In an outrunner motor the magnets turn round the stator, and something behind them must carry their field from pole to pole and hold them against spinning off.

- Datum: the flat shoulder of the motor's bell. A spigot, 44.56 mm in diameter, stands 5 mm down from it and centres this part; its last 2 mm are slotted to take the magnets' ends.
- Fourteen magnets, each 6.8 mm wide and 14 mm long, are bonded inside it from 3 to 17 mm below the shoulder, on the same diameter as the spigot. Mean field at their faces: about 0.8 T, estimated.
- The motor's fixed arms lie 22.5 mm below the shoulder. The tips of two screws stand 0.5 mm above them, under this part's wall.
- Room outside: 54 mm diameter.
- Speed 9,000 rpm; torque 1.1 N m; air gap to the stator 0.3 mm.
- Used outdoors; 16,000 a year.

Field first: the part must be magnetic iron, thick enough not to saturate. Half of each magnet's flux turns left and half right, so a wall of thickness t carries 0.8 T x 3.4 mm / t. At 1.7 mm that is 1.6 T, about where mild steel begins to saturate. At 1.2 mm it would be 2.3 T, and the field would leak outside. This gives 48 mm outside and a 44.6 mm bore.

Strength is no issue. At 9,000 rpm the ring's own hoop stress is about 4 MPa, and a 1.1 g magnet pulls with 21 N.

I turn and bore it from S235 steel tube in one chucking, so that inside and outside run true. The bore is H7, since it centres the magnets in a 0.3 mm gap. The ring is 21 mm long: it covers the magnets with 4 mm beyond their lower end, and clears the fixed arms by 1.5 mm and the screw tips by 1 mm. Paint keeps rust off the outside; the bore is masked for bonding, and its bare steel between and below the magnets gets a thin coat of lacquer once they are in.

The part in CadQuery (millimetres):

```python
"""Rotor flux ring, upright as in the motor: the bell's shoulder is at z = 28."""

import cadquery as cq

BELL_D, RING_ID, RING_Z0, RING_Z1 = 48, 44.6, 7, 28  # the ring's 1.7 wall carries the magnets' flux under its knee
LEAD_IN = 0.3

ring = (
    cq.Workplane("XY")
    .workplane(offset=RING_Z0)
    .circle(BELL_D / 2)
    .circle(RING_ID / 2)
    .extrude(RING_Z1 - RING_Z0)
    .faces("<Z")
    .edges(cq.selectors.RadiusNthSelector(-1))
    .chamfer(LEAD_IN)
)

result = ring
```
